Design the wheel that a servo's motor drives. Its mate is a 9-tooth brass pinion of module 0.2, 20 degrees, shift +0.5, on an axis 5.6 mm away, which turns at 24,000 rpm and gives 2.8 mN m at stall. The wheel is fixed for good on a hardened steel pinion whose end is cut back to stub teeth, 2.54 mm over their tips. Taking the face of the bush under it as zero, the motor's pinion reaches from -0.7 to 0.8, and another wheel turns above 1.05. The side walls are 10.2 mm apart, and a shaft of 2.4 mm stands 6.18 mm from the axis. It runs in grease; 30,000 are needed each year.

Two limits set the diameter: the walls allow a radius of 5.1 mm and the passing shaft 6.18 - 1.2 = 4.98 mm. With 47 teeth, shifted by -0.5 to suit the pinion, the tips come to 9.6 mm and clear the shaft by 0.18 mm.

The tooth force is 2.8 / 0.9 = 3.1 N. At worst it acts at the tip, 0.38 mm above the tooth's foot, which is 0.32 mm thick. Over a face of 0.6 mm that bends the foot with 6 x 3.1 x 0.38 / (0.6 x 0.32²) = 115 MPa. Drawn brass yields above 200 MPa and carries it, so the wheel can be a thin disc. It is reamed and parted off drawn pinion rod. The collet grips the teeth, so the bore runs true to them.

The bore is 2.5 mm, 0.04 mm under the steel stub teeth, which bite into the brass and carry the torque without a key. One end of the bore is countersunk.

The part in build123d (millimetres):

```python
"""First wheel. Z = 0 is its underside, which lies 0.05 above the bush's face."""

import math
from collections import namedtuple
from build123d import *

PRESSURE_ANGLE = 20
FINE = 0.2
Gear = namedtuple("Gear", "module teeth shift tip_d thinning")  # the thinning of two mates is their backlash
WHEEL_1 = Gear(FINE, 47, -0.5, 9.6, 0.04)
ROOT_R = 0.35  # modules
WHEEL_1_T = 0.6
WHEEL_1_BORE = 2.5
EDGE_BREAK = 0.1


def gear_profile(gear, z=0.0):
    """Involute teeth with rounded roots, and one tooth on +X."""
    module, teeth, shift, tip = gear.module, gear.teeth, gear.shift, gear.tip_d / 2
    angle = math.radians(PRESSURE_ANGLE)
    pitch, round_r = module * teeth / 2, module * ROOT_R
    base, root = pitch * math.cos(angle), pitch + module * (shift - 1.25)
    radial = base > root + 1.25 * round_r  # small gears have radial flanks under the base circle
    foot = max(base, root + round_r)
    involute = lambda a: math.tan(a) - a
    thickness = module * (math.pi / 2 + 2 * shift * math.tan(angle)) - gear.thinning
    half = lambda r: thickness / (2 * pitch) + involute(angle) - involute(math.acos(min(1, base / r)))
    at = lambda r, a: (r * math.cos(a), r * math.sin(a))
    flank = [(r, half(r)) for r in (foot + (tip - foot) * share for share in (0, 0.1, 0.3, 0.65, 1))]
    bulge = round_r * (1 - math.sqrt(0.5))
    fillet_points = [(root, half(foot) + round_r / root), (root + bulge, half(foot) + bulge / root), (root + round_r if radial else foot, half(foot))]
    step = 2 * math.pi / teeth
    edges = []
    for middle in (k * step for k in range(teeth)):
        for side in (-1, 1):
            low, high = ([at(r, middle + side * a) for r, a in points] for points in (fillet_points, flank))
            edges += [Edge.make_three_point_arc(*points) for points in (low, high[:3], high[2:])]
            if radial:
                edges.append(Edge.make_line(low[-1], high[0]))
        edges += [Edge.make_three_point_arc(at(tip, middle - half(tip)), at(tip, middle), high[-1]),
                  Edge.make_three_point_arc(low[0], at(root, middle + step / 2), at(root, middle + step - fillet_points[0][1]))]
    return Face(Wire(edges)).moved(Location((0, 0, z)))


with BuildPart() as gear:
    extrude(gear_profile(WHEEL_1), amount=WHEEL_1_T, dir=(0, 0, 1))
    with Locations((0, 0, WHEEL_1_T)):
        CounterSinkHole(WHEEL_1_BORE / 2, WHEEL_1_BORE / 2 + EDGE_BREAK, WHEEL_1_T, 90)

result = gear.part
```
